This cross member takes the tow pull into the frame: 350 N rearward, up to 245 mm above the floor. x is from the centreline, y back from its front face, z from the floor.

- Side rails: inner faces x ±242; lower flanges reach in to ±227, tops at z 18; upper flanges to ±220, z 171 to 174.
- Guide block on the front face, z 133 to 187: M10 screws at x ±27, z 145 and 168; 6 mm dowels at x ±27, z 156.5.
- Motor bracket: M6 at x 89, z 78 and 118. Switch bracket: M6 at x −84, z 75 and 99.
- Two upright rods, M5, at x 0 and −32, y −22, standing just above z 15.
- Cable grommets for 28 mm holes at x ±200, z 152.
- A floor sheet laps underneath at z 15; the lid is at z 193.5.

150 a year, indoors.

The pull acts across a span of 484 between the rails: 350 N × 484/4 = 42 N m. A bare web of 4 mm sheet would see about 90 MPa from that and would be limp. So I fold a Z from 4 mm S235. The lower flange runs 45 forward and carries the rods; the upper one ends 30 behind the front face. Both stiffen the web.

The web reaches the rails at x ±242 for welding. The flanges, and the web above z 167, stop at ±218 to clear the rails' flanges. Small skirts carry the web down to z 19, close over the lower ones. The top is at z 190, 3.5 under the lid.

Laser cutting makes the screw holes with clearance. The two dowel holes place the guide block, so they are reamed after welding, when the member has stopped moving.

CAD program (OpenSCAD, mm):

```openscad
// Hitch member. Takes the towing pull from the guide block.

$fn = 96;
eps = 0.01;

HALF = 245;      // side rails: outer face
SILL = 15;       // side rails: lower edge
RAIL_TOP = 174;  // side rails: upper edge
WALL = 3;
MEMBER = 4;
INSIDE = HALF - WALL;
CROSS_HALF = 218;
REAR_RUN = [200, 152];
GROMMET_HOLE = 28;
ROLLER = 16;
PIN_Y = 1170;
HITCH_FACE = PIN_Y + 22;
HITCH_TOP = 190;
BLOCK_Z = 133;
BLOCK_SCREW_X = 27;
BLOCK_SCREW_Z = [145, 168];
DOWEL_Z = (BLOCK_SCREW_Z[0] + BLOCK_SCREW_Z[1]) / 2;
DOWEL = 6;
ROD_X = [0, -32];
THROW = 26;
CRANK_X = 31;
CRANK_Z = BLOCK_Z - 1 - ROLLER / 2 - THROW;
HITCH_SHAFT_LONG = 32;
HITCH_MOTOR_X = CRANK_X + HITCH_SHAFT_LONG;
MOTOR_FOOT_SCREWS = [for (z = [-20, 20]) [HITCH_MOTOR_X + 26, CRANK_Z + z]];
SWITCH_FOOT_SCREWS = [[-84, 75], [-84, 99]];
CLEAR_M5 = 5.5;
CLEAR_M6 = 6.6;
CLEAR_M10 = 11;
FLANGE_BACK = -45;  // free edge of the lower flange
FLANGE_FRONT = 30;  // free edge of the upper flange

function pair(x, y) = [[x, y], [-x, y]];

function arc(centre, r, from, to, steps = 24) =
    [for (i = [0 : steps])
        let (a = from + (to - from) * i / steps)
        centre + r * [cos(a), sin(a)]];

// Section of the bent sheet, with y and z as its coordinates.
module folded() {
    low = [-MEMBER, SILL + 2 * MEMBER];
    high = [2 * MEMBER, HITCH_TOP - 2 * MEMBER];
    polygon(concat(
        [[FLANGE_BACK, SILL]],
        arc(low, 2 * MEMBER, -90, 0),
        arc(high, MEMBER, 180, 90),
        [[FLANGE_FRONT, HITCH_TOP - MEMBER], [FLANGE_FRONT, HITCH_TOP]],
        arc(high, 2 * MEMBER, 90, 180),
        arc(low, MEMBER, 0, -90),
        [[FLANGE_BACK, SILL + MEMBER]]
    ));
}

// A box between two x, two y and two z.
module block(xs, ys, zs) {
    translate([min(xs), min(ys), min(zs)])
        cube([abs(xs[1] - xs[0]), abs(ys[1] - ys[0]), abs(zs[1] - zs[0])]);
}

// Holes through the upright web, at points in x and z.
module web_holes(points, d) {
    for (p = points)
        translate([p[0], -eps, p[1]])
            rotate([-90, 0, 0])
                cylinder(d = d, h = MEMBER + 2 * eps);
}

// They carry a cross wall down to the sills; seam sealer closes the reliefs beside them.
module skirts(ys, top) {
    for (s = [1, -1])
        block([s * (CROSS_HALF + MEMBER), s * (INSIDE - WALL)], ys, [SILL + MEMBER, top]);
}

difference() {
    union() {
        rotate([90, 0, 90])
            linear_extrude(height = 2 * CROSS_HALF, center = true)
                folded();
        block([-INSIDE, INSIDE], [0, MEMBER], [SILL + 9, RAIL_TOP - 7]);
        skirts([0, MEMBER], SILL + 9 + eps);
    }

    for (z = BLOCK_SCREW_Z)
        web_holes(pair(BLOCK_SCREW_X, z), CLEAR_M10);
    web_holes(pair(BLOCK_SCREW_X, DOWEL_Z), DOWEL);
    web_holes(concat(MOTOR_FOOT_SCREWS, SWITCH_FOOT_SCREWS), CLEAR_M6);
    web_holes(pair(REAR_RUN[0], REAR_RUN[1]), GROMMET_HOLE);

    for (x = ROD_X)
        translate([x, PIN_Y - HITCH_FACE, SILL - eps])
            cylinder(d = CLEAR_M5, h = MEMBER + 2 * eps);
}
```
